One cross shaft sets the height of three cutter heads on a mower. Positions are along the shaft from the machine's middle, right positive.

- Three self-aligning bushes carry it, at about -235, -40 and 235.
- Six plain bushes of the heads' lower arms turn on it, 46 mm either side of -275, 0 and 275. They are 5 mm long.
- Two levers turn it, at -162.2 and -127.8. Three dogs lift the arms, at -220.5, 54.5 and 220.5. Levers and dogs are 10 mm thick, each with a 5 mm cross hole for a pin: front to back in the levers, upright in the dogs.

All bores are 12 mm. Each head needs up to 4.5 N m. If one jams, the drive can put 60 N m through the shaft. It swings less than 20°, slowly, in damp and clippings. The shaft must slide in from one end after everything else is hung. 300 a year.

The bores fix the diameter and the jam fixes the steel. At a 5 mm cross hole only about 1,190 mm⁴ of the section's torsional stiffness is left, so 60 N m gives 60,000 × 6 / 1,190 = 300 MPa in shear. Mild steel would yield. 42CrMo4 bar, bought quenched and tempered, bears it without heat treatment here.

In normal use twist matters more. From the nearer lever to the far dog is 348 mm. The far head's 4.5 N m acts on all of it and the middle head's on the first 182 mm, which together wind it by about 0.85°.

The shaft has no steps, because it must pass through every bush, dog and lever from one end. It is 656 mm long, so it ends 4.5 mm beyond the outermost arm bushes, and both ends are chamfered to lead in.

It is centreless ground to 11.95 mm to run in the bushes, and zinc plated against damp. The five cross holes are drilled in a jig, because any error in angle between them would set the heads at different heights.

CAD program (OpenSCAD, mm):

```openscad
// Lift shaft, its middle at the origin: z runs to the machine's right, x to its tail and y down.

$fn = 96;

RUN = 0.05;  // off a shaft that runs in a bush
PLAY = 0.2;  // along a pivot, between machined faces
SIDE_PLAY = 0.5;  // along a pivot, between welded or bent faces
HEAD_Y = 275;
CRADLE_Y = 43;
ARM_T = 4;
PIVOT_D = 12;
ARM_IN = CRADLE_Y + SIDE_PLAY + 1;
ARM_OUT = ARM_IN + ARM_T;
CLIP_Y = ARM_OUT + SIDE_PLAY;
PIN_ENDS = [-53, 62];
DOG_T = 10;
CROSS_PIN = [5, 24];
HEADS = [[-HEAD_Y, -1], [0, -1], [HEAD_Y, 1]];  // y, the spring's side
SHAFT_HALF = HEAD_Y - PIN_ENDS[0];
DOGS_Y = [for (h = HEADS) h[0] - h[1] * (CLIP_Y + SIDE_PLAY + DOG_T / 2)];
LEVER_Y = -145;
NUT_L = 24;
LEVERS_Y = [for (s = [-1, 1]) LEVER_Y + s * (NUT_L / 2 + PLAY + DOG_T / 2)];
CHAMFER = 0.6;

// A round bar along z, chamfered at both ends.
module bar(d, half, chamfer) {
    r = d / 2;
    rotate_extrude()
        polygon([
            [0, -half],
            [r - chamfer, -half],
            [r, -half + chamfer],
            [r, half - chamfer],
            [r - chamfer, half],
            [0, half]
        ]);
}

module cross_hole() {
    cylinder(d = CROSS_PIN[0], h = 2 * PIVOT_D, center = true);
}

difference() {
    bar(PIVOT_D - RUN, SHAFT_HALF, CHAMFER);

    for (y = DOGS_Y)
        translate([0, 0, y]) rotate([90, 0, 0]) cross_hole();

    for (y = LEVERS_Y)
        translate([0, 0, y]) rotate([0, 90, 0]) cross_hole();
}
```
